In a robot joint's brake, this part turns with the motor at up to 3,000 rpm until a bolt catches it; it then slips between two dry linings at 1.15 N m. Measured from the shaft axis and the part's front face, it runs on a bush of 25.7 mm diameter, the linings press both sides between 24.2 and 29 mm diameter, and the bolt, 3.97 mm thick and parallel to the shaft, stands 17 mm out, rests 0.4 mm before the face and rises by 1.6 mm. A fixed release pin passes 17.25 mm from the axis and must stay clear; the brake is dry and closed, may engage at full speed, and 4,000 are needed a year.

The bolt has to find a gap quickly, so the wheel has only six spokes, 3 mm wide, with gaps more than three bolt diameters wide. At 33.6 mm across the tips it clears the release pin by 0.45 mm. While the wheel sits centred, the spoke's flat flank still meets the bolt, 16.6 mm from the axis, and not with its corner. The flat ends only 0.09 mm further out, though, and the wheel can shift by 0.1 mm on its bush, so the corner may sometimes take the bolt. Tips at 33.8 mm would prevent that and still clear the pin by 0.35 mm.

At 16.6 mm the slip torque gives 1.15 / 0.0166 = 69 N. The spoke's root lies 2.1 mm further in and measures 3 × 1.5 mm, so it bends at about 65 MPa. A 1 mm radius eases each root corner. The first blow is harder, because the linings can't relieve the bolt of the wheel's own mass, which carries 21 mJ at 3,000 rpm. With a stiffness of roughly 9,000 N/mm in spoke, ring and bolt, that makes √(2 × 0.021 × 9,000,000) = 615 N, or about 570 MPa in the root and 900 MPa in the ring beside it, which is only 1.55 mm wide. Steel of 45 HRC yields near 1,300 MPa, so the wheel should hold, but the stiffness is an estimate: full-speed stops must be tried on the first wheels before the rest are cut. At 1.5 mm thick, the wheel takes 1.2 mm of the risen bolt.

The ring between the spokes ends at 29 mm, with the linings, and its 25.9 mm bore runs on the bush with 0.2 mm of play. It is a flat part, so it is laser cut. The 42CrMo4 is then hardened to 45 HRC, because the bolt strikes the same flanks at every stop.

The model, in build123d:

```python
"""Brake wheel. The bolt rises between its spokes."""

from math import hypot
from build123d import *

BRAKE_WHEEL = 33.6
BRAKE_ROOT = 29
BRAKE_DISC = 1.5
BRAKE_SPOKES = 6
CLUTCH_BUSH = 25.7
CLUTCH_PLAY = 0.2

with BuildPart() as p:
    with BuildSketch() as star:
        Circle(BRAKE_ROOT / 2)
        with PolarLocations(BRAKE_WHEEL / 2, BRAKE_SPOKES, 180 / BRAKE_SPOKES):
            Rectangle(10, 3)
        fillet([v for v in star.vertices() if abs(hypot(v.X, v.Y) - BRAKE_ROOT / 2) < 0.01 and abs(v.Y) > 0.1], 1)
        Circle(BRAKE_WHEEL / 2, mode=Mode.INTERSECT)
        Circle((CLUTCH_BUSH + CLUTCH_PLAY) / 2, mode=Mode.SUBTRACT)
    extrude(amount=BRAKE_DISC)

result = p.part
```
